Hoses enter a harvester head through a tower with two leaning side cheeks. Each cheek needs stiffening against sideways sway when the hoses snag.
- Datum: the cheek's rear corner at deck level; x forward, z up.
- The cheek is 9.5 mm thick. Its rear edge runs from (0, 0) to (146, 270), and its front edge from (126, 81) to (201, 270).
- The frame's side plate lies against the cheek's outer face up to z 89 and is 9.5 mm thick.
- Make the cheek about twice as stiff sideways above the side plate.
- Stand out no further than the side plate.
- Snag load: 500 N sideways at z 250.
- 120 a year.

Strength is not the problem: 500 N over 160 mm puts only about 65 MPa into the bare cheek. Stiffness is, so I add a flat strip of 4.8 mm S355 on the outside, laser cut and welded on.

The strip is 28 mm wide, measured level. With it, the cheek's second moment of area at the foot rises from about 5,800 to 11,900 mm⁴, a factor of two. It stands out half as far as the side plate allows.

It leans with the cheek and stays about 9 mm inside the rear edge, which leaves a ledge for the weld. It starts at z 91, 2 mm above the side plate, and ends at z 258, so it covers almost the whole free height. The two upper corners are rounded to 6 mm.

CAD program (FreeCAD, mm):

```python
"""Tower rib, drawn flat: x here is the brief's x - 544, and y is the brief's z + 700."""

import FreeCAD as App
import Part
from FreeCAD import Vector

T5 = 4.76


def make_tower_rib():
    points = [Vector(-486, 791), Vector(-458, 791), Vector(-368, 958), Vector(-396, 958)]
    face = Part.Face(Part.makePolygon(points + points[:1]))
    rib = face.extrude(Vector(0, 0, T5))
    # the two upright edges at the top end of the rib
    corners = [
        e for e in rib.Edges
        if abs(e.CenterOfMass.z - T5 / 2) < 0.01 and abs(e.CenterOfMass.y - 958) < 0.01
    ]
    return rib.makeFillet(6, corners)


result = make_tower_rib()
Part.show(result)
```
